Frame inside a snake robot's head; three a year.

Datum: centre of the rear face, Z forward, Y the camera's side.
- Neck spigot: 36×11.5, 7 mm keys to radius 22 on X, M3 inserts at 45°, z 6; carries 14 N m.
- Barrel: 104 mm outside, 100 bore, from z 4; M3 screws at 45°, z 52, through pads that bear at radius 47; bosses inside it beyond z 90.
- Camera: back at y 23.2, M3 at z 27 and 72.
- Computer, 15 W: underside y −16, holes x ±21, z 19.5 and 95.5.
- Battery: 30×30×60, centre x −27, y 8, from z 30, 4 mm foam squeezed to 3.
- Supply board: y −3, screws x/z 16.5/35 and 42.5/73.
- Converter: 14.6×18×48, centre 0.6/1/60, taped.
- Stop button: M16, bezel y −44, z 17, 19 mm nut.
- Latch servo, in the cone ahead: x ±10, y −9.5 to 24.5, from z 96.4.

Leads and warm air leave rearward; the leads' plugs are XT30 (10.2×5.2), five-way JST-XH (14.8×4.9) and five-way JST-PH. The ground strikes the −X rim with 500 N.

Everything hangs on one back wall and one lengthwise tray, so the head can be wired in the open and the barrel slid over it. I print it in PETG, which stands the computer's warmth better than PLA, with the back wall on the bed.

The tray is 2.4 mm thick. Its windows end in 45° points, so they print upright without support. Battery pocket and camera wall rise from it. Four posts at 45° carry the barrel's inserts, and pairs of ribs lead their load into the neck's socket. That socket is 12.1 mm deep, so the spigot stops on its shoulder.

The back wall is 2.4 mm too, but between the two posts on the −X side it is 6 mm from radius 32 to 49.3, and backs the 4 mm rim where the 500 N arrives. Slots in it pass the leads with their plugs, and three round holes let air out.

The stop button's post has a slot that holds the nut, so it can't turn while the button is screwed in.

The part in CadQuery (millimetres):

```python
"""Head chassis. The head's back wall with its socket, and the frame that carries all that the barrel hides."""

import math
import cadquery as cq

SCREWS = {2: (3.8, 1.5, 2.3, 4.3), 2.5: (4.5, 2, 2.8, 5), 3: (5.5, 2.5, 3.4, 6)}
SUNK_HEAD, SUNK_BORE = 6.72, 7  # ISO 10642 M3
INSERT_D = 4
INSERT_HOLE = 8
PILOT_D = 2.3
PILOT_L = 9
LEAD_IN = 0.5
PACK_W = 30
POCKET_W = 32
POCKET_T = 36
CUSHION_W = 10
CUSHION_FITTED = (POCKET_T - PACK_W) / 2
SPIGOT_D = 36
SPIGOT_L = 11.5
SPIGOT_PLAY = 0.3
SOCKET_DEPTH = SPIGOT_L + 0.6  # only the shoulder stops the spigot
SOCKET_SEAT_R, SOCKET_SCREW_DEPTH, SOCKET_HOLE = 24, 6, 3.6
SOCKET_DRAW = 0.1  # the countersinks lie so much deeper in than the inserts, so that the screws' cones draw the shoulders together
KEY_W = 7
KEY_L = 6
KEY_R = 22
KEY_PLAY = 0.3
BOARD_POST_D = 7
BOARD_HOLES = [(19, 12), (-19, -14)]
BOARD_RESTS = [(19, -14), (-19, 12)]
GUARD_WALL = 2
TIE_SPAN = 6
TIE_SLOT = (3.2, 2)
BARREL_R, BARREL_WALL, BASE_T, BASE_EDGE, BARREL_END = 52, 2, 4, 3, 100
BARREL_BORE = BARREL_R - BARREL_WALL
CHASSIS_R = BARREL_BORE - 0.2
BACK_T, BACK_RIM, PAD_L = 2.4, 4, 12  # the back wall inside its rim; the barrel's pads
STRIKE_T = 6
STRIKE_R = 32
BARREL_SCREW_Z = 52
BARREL_PAD = 47
POST_R = 40.5
POST_W = 11
CONE_BOSS_L = 10
WINDOW_Z = 49.5
TRAY_Y, TRAY_T, TRAY_END = -8, 2.4, 99
TRAY_WINDOWS = [(-27, 57, 28, 58), (29.5, 55, 17, 60), (-36, 14.5, 14, 19)]  # x, z, sizes
CAMERA_W = 25
CAMERA_BACK = 23.2
CAMERA_HOLES = 45
CAMERA_WALL = 3
CARRIER_W = 54
CARRIER_Z = 57.5
CARRIER_LIFT = 5.6
CARRIER_HOLES = [(a * 21, b * 38) for a in (-1, 1) for b in (-1, 1)]
HEAD_PACK_X = -27
HEAD_PACK_Z = 30
HEAD_BOARD_X, HEAD_BOARD_Z, HEAD_BOARD_LIFT = 28.5, 54, 5
FEED_WAY = (33, 14, 10)  # through the tray, to the computer: x, z, diameter
HEAD_AIR_D, HEAD_AIRS = 8.5, [(-38, -15), (-18, -40), (18, -40)]  # the fan's outlets, with the gap round the stop button
STOP_Z = 17
STOP_FACE = 44
STOP_POST = (24, 7)
STOP_WALL = 3
STOP_NUT, STOP_PLAY = (19, 3), 0.3  # across flats, and thick
STOP_THREAD = 16
POWER_WAY, BUS_WAY, BALANCE_WAY = (18, 40), (38, 8), (-38, 8)  # slots in the back wall that pass the leads with their plugs
WAY_W, WAY_L, BALANCE_WAY_L, HEAD_TIE_Y = 7.5, 13.5, 18, -17
FIN_ANGLES = (45, 135, 225, 315)


def polar(r, degrees):
    return r * math.cos(math.radians(degrees)), r * math.sin(math.radians(degrees))


def radial(r, z):
    """Four places round Z, at 45 degrees, that face outward."""
    return [cq.Plane(origin=(*polar(r, a), z), xDir=(*polar(1, a + 90), 0), normal=(*polar(1, a), 0)) for a in FIN_ANGLES]


SIDES = (1, -1)
HEAD_BOARD = cq.Plane(origin=(HEAD_BOARD_X, TRAY_Y + HEAD_BOARD_LIFT, HEAD_BOARD_Z), xDir=(0, 0, -1), normal=(0, 1, 0))
CARRIER = cq.Plane(origin=(0, TRAY_Y - TRAY_T - CARRIER_LIFT, CARRIER_Z), xDir=(1, 0, 0), normal=(0, -1, 0))
HEAD_COUNTERSINKS = radial(SOCKET_SEAT_R + (SUNK_BORE - SUNK_HEAD - SOCKET_DRAW) / 2, SOCKET_SCREW_DEPTH + SOCKET_DRAW)  # their rims
BARREL_INSERTS = radial(BARREL_PAD - 0.1, BARREL_SCREW_Z)
STOP = cq.Plane(origin=(0, -STOP_FACE, STOP_Z), xDir=(1, 0, 0), normal=(0, -1, 0))


def block(x, y, z):
    """A box between two values on each axis."""
    return cq.Workplane("XY", origin=(sum(x) / 2, sum(y) / 2, sum(z) / 2)).box(abs(x[1] - x[0]), abs(y[1] - y[0]), abs(z[1] - z[0]))


def turned(outline):
    """Revolves an outline of (r, z) about Z."""
    return cq.Workplane("XZ").polyline(outline).close().revolve(360, (0, 0, 0), (0, 1, 0))


def pointed(width, length):
    """A window with both ends at 45 degrees, which prints upright without support."""
    half, end = width / 2, length / 2
    return [(0, -end), (half, half - end), (half, end - half), (0, end), (-half, end - half), (-half, half - end)]


def socket(body, rims):
    """The female half of the module connector, with its keys' slots and its screws' countersinks."""
    r, rim, hole, flank = (SPIGOT_D + SPIGOT_PLAY) / 2, SUNK_BORE / 2, SOCKET_HOLE / 2, KEY_W / 2 + KEY_PLAY
    body = body.cut(turned([(0, 0), (r + LEAD_IN, 0), (r, LEAD_IN), (r, SOCKET_DEPTH), (0, SOCKET_DEPTH)]))
    # Two slots on X let it fit only with the joints' axes crossed, and find the screws their inserts
    outline = [(flank + LEAD_IN, 0), (flank, LEAD_IN), (flank, KEY_L + 2 * KEY_PLAY)]
    outline += [(-y, z) for y, z in reversed(outline)]
    inner = SPIGOT_D / 2 - 1
    for s in SIDES:
        body = body.cut(cq.Workplane("YZ", origin=(s * inner, 0, 0)).polyline(outline).close().extrude(s * (KEY_R + KEY_PLAY - inner)))
    sink = turned([(0, -INSERT_HOLE), (hole, -INSERT_HOLE), (hole, hole - rim), (rim, 0), (rim, BARREL_R), (0, BARREL_R)])
    for place in rims:
        body = body.cut(cq.Workplane(obj=sink.val().moved(place.location)))
    return body


back, wall, front = TRAY_Y - TRAY_T, 2, BARREL_END - CONE_BOSS_L - 1
left, right, roof, floor = HEAD_PACK_X - POCKET_T / 2, HEAD_PACK_X + POCKET_T / 2, TRAY_Y + POCKET_W, HEAD_PACK_Z - CUSHION_FITTED
middle = TRAY_Y + POCKET_W / 2

# Tray, pack pocket, camera wall and four posts
chassis = (
    block((-BARREL_R, BARREL_R), (back, TRAY_Y), (0, front))
    .union(block((left - wall, left), (back, middle + CUSHION_W / 2 + 1), (floor - wall, front)))
    .union(block((right, right + wall), (back, CAMERA_BACK), (0, front)))
    .union(block((left, right), (middle - CUSHION_W / 2 - 1, middle + CUSHION_W / 2 + 1), (floor - wall, floor)))
    .union(block((left + 10, HEAD_PACK_X + 2), (roof, roof + 3 * wall), (HEAD_PACK_Z, BARREL_SCREW_Z + 6)))
    .union(block((right, CAMERA_W / 2 - 4), (CAMERA_BACK - CAMERA_WALL, CAMERA_BACK), (0, front - 8)))
)
for s in SIDES:
    chassis = chassis.union(block((s * 14, s * CARRIER_W / 2), (back, TRAY_Y), (front, TRAY_END)))
posts = (
    cq.Workplane("XY")
    .polarArray(POST_R, FIN_ANGLES[0], 360, 4)
    .rect(BARREL_R - POST_R, POST_W, centered=(False, True))
    .extrude(BARREL_SCREW_Z + 6)
)
chassis = chassis.union(posts).intersect(cq.Workplane("XY").circle(CHASSIS_R).extrude(BARREL_END))

# The tray is open under the pack and the board, and each post is a channel up to its insert
for x, z, width, length in TRAY_WINDOWS:
    chassis = chassis.cut(cq.Workplane("XZ", origin=(x, TRAY_Y, z)).polyline(pointed(width, length)).close().extrude(TRAY_T))
for place in radial(POST_R + wall, BARREL_SCREW_Z / 2 + 1):
    channel = pointed(SUNK_BORE - 0.4, BARREL_SCREW_Z - PAD_L - 4)
    chassis = chassis.cut(cq.Workplane(place).polyline(channel).close().extrude(BARREL_R - POST_R))
chassis = chassis.union(
    turned([(0, 0), (BARREL_R - BASE_EDGE, 0), (BARREL_R, BASE_EDGE), (BARREL_R, BASE_T), (BARREL_R - BACK_RIM, BASE_T), (BARREL_R - BACK_RIM, BACK_T), (0, BACK_T)])
)

# Between the two posts on the -X side the back wall is thick, and leads the ground's blows past its openings
sector = (
    cq.Workplane("XY", origin=(-POST_W / 2, 0, BACK_T))
    .transformed(rotate=(0, 0, FIN_ANGLES[1]))
    .rect(BARREL_R, BARREL_R, centered=False)
    .extrude(STRIKE_T - BACK_T)
)
strike = cq.Workplane("XY", origin=(0, 0, BACK_T)).circle(CHASSIS_R - LEAD_IN).circle(STRIKE_R).extrude(STRIKE_T - BACK_T)
chassis = chassis.union(strike.intersect(sector))

# Two ribs lead each post's load into the socket, one on each side of a screw's way
seat_corner = (SOCKET_SEAT_R + 1) / math.cos(math.radians(22.5))
seat = (
    cq.Workplane("XY")
    .polyline([polar(seat_corner, 22.5 + 45 * i) for i in range(8)])
    .close()
    .extrude(SOCKET_DEPTH)
)
way = SUNK_BORE - 0.4
for a in FIN_ANGLES[:2]:
    seat = seat.union(
        cq.Workplane("XY")
        .transformed(rotate=(0, 0, a))
        .rarray(1, (POST_W + way) / 2, 1, 2)
        .rect(2 * POST_R + 2, (POST_W - way) / 2)
        .extrude(SOCKET_DEPTH)
    )
seat = seat.cut(block((-CAMERA_W / 2, CAMERA_W / 2), (CAMERA_BACK, CAMERA_BACK + CAMERA_W), (-1, SOCKET_DEPTH + 1)))
chassis = socket(chassis.union(seat), HEAD_COUNTERSINKS)

for place in BARREL_INSERTS:
    chassis = chassis.cut(cq.Workplane(place).rect(POST_W + 2, POST_W + 2).extrude(6))
    chassis = chassis.cut(cq.Workplane(place).circle(INSERT_D / 2).extrude(-INSERT_HOLE))

# A clearance hole under each of the camera's seats and a counterbore over it
for s in SIDES:
    camera_seat = cq.Workplane("XZ", origin=(0, CAMERA_BACK - CAMERA_WALL, WINDOW_Z + s * CAMERA_HOLES / 2))
    chassis = chassis.cut(camera_seat.circle(SCREWS[3][2] / 2).extrude(-CAMERA_WALL))
    chassis = chassis.cut(camera_seat.circle(SCREWS[3][3] / 2).extrude(BARREL_R))

# Two screw bosses and two rests under a regulator board
board = cq.Workplane(HEAD_BOARD)
chassis = (
    chassis.union(board.pushPoints(BOARD_HOLES + BOARD_RESTS).circle(BOARD_POST_D / 2).extrude(-(HEAD_BOARD_LIFT + 1)))
    .union(board.pushPoints(BOARD_HOLES).circle(BOARD_POST_D / 2).extrude(-PILOT_L))
    .cut(board.pushPoints(BOARD_HOLES).circle(PILOT_D / 2).extrude(-PILOT_L))
)
carrier = cq.Workplane(CARRIER).pushPoints(CARRIER_HOLES)
chassis = chassis.union(carrier.circle(3.4).extrude(-(PILOT_L - 0.5))).cut(carrier.circle(PILOT_D / 2).extrude(-PILOT_L))
chassis = chassis.cut(cq.Workplane("XZ", origin=(FEED_WAY[0], TRAY_Y, FEED_WAY[1])).circle(FEED_WAY[2] / 2).extrude(TRAY_T))

chassis = chassis.cut(cq.Workplane("XY").pushPoints(HEAD_AIRS).circle(HEAD_AIR_D / 2).extrude(STRIKE_T))
for (x, y), length in ((POWER_WAY, WAY_L), ((-POWER_WAY[0], POWER_WAY[1]), WAY_L), (BUS_WAY, WAY_L), (BALANCE_WAY, BALANCE_WAY_L)):
    chassis = chassis.cut(
        cq.Workplane("XY", origin=(x, y, 0)).slot2D(length, WAY_W, math.degrees(math.atan2(x, -y))).extrude(STRIKE_T)
    )

# A post for the stop button, notched to pass the camera's screw and its driver. The nut drops into a slot behind it, and can't turn there
post = (
    cq.Workplane(STOP)
    .center(0, (BACK_T + STOP_POST[0] / 2 - STOP_Z) / 2)
    .rect(STOP_POST[0], STOP_Z + STOP_POST[0] / 2 - BACK_T)
    .extrude(-STOP_POST[1])
    .edges("|Y and >Z")
    .fillet(STOP_POST[1])
    .cut(cq.Workplane(STOP).circle((STOP_THREAD + STOP_PLAY) / 2).extrude(-STOP_POST[1]))
    .cut(cq.Workplane(STOP).rect(SCREWS[3][3] + 1, STOP_POST[0], centered=(True, False)).extrude(-STOP_POST[1]))
)
flat = (STOP_NUT[0] + STOP_PLAY) / 2
corner = flat / math.cos(math.radians(30))
nut = (
    cq.Workplane(STOP)
    .workplane(offset=-STOP_WALL)
    .polyline([(0, -corner), (flat, -corner / 2), (flat, STOP_POST[0]), (-flat, STOP_POST[0]), (-flat, -corner / 2)])
    .close()
    .extrude(STOP_WALL - STOP_POST[1])
)
chassis = chassis.union(post).cut(nut)

# A bridge for the tie that relieves the bus leads
tie = cq.Workplane("XY", origin=(BUS_WAY[0], HEAD_TIE_Y, 0))
chassis = chassis.cut(
    tie.rarray(TIE_SPAN + TIE_SLOT[1], 1, 2, 1).rect(TIE_SLOT[1], TIE_SLOT[0]).extrude(GUARD_WALL)
).cut(
    tie.workplane(offset=GUARD_WALL).rect(TIE_SPAN + 2 * TIE_SLOT[1], TIE_SLOT[0]).extrude(BACK_T - GUARD_WALL)
)

result = chassis
```
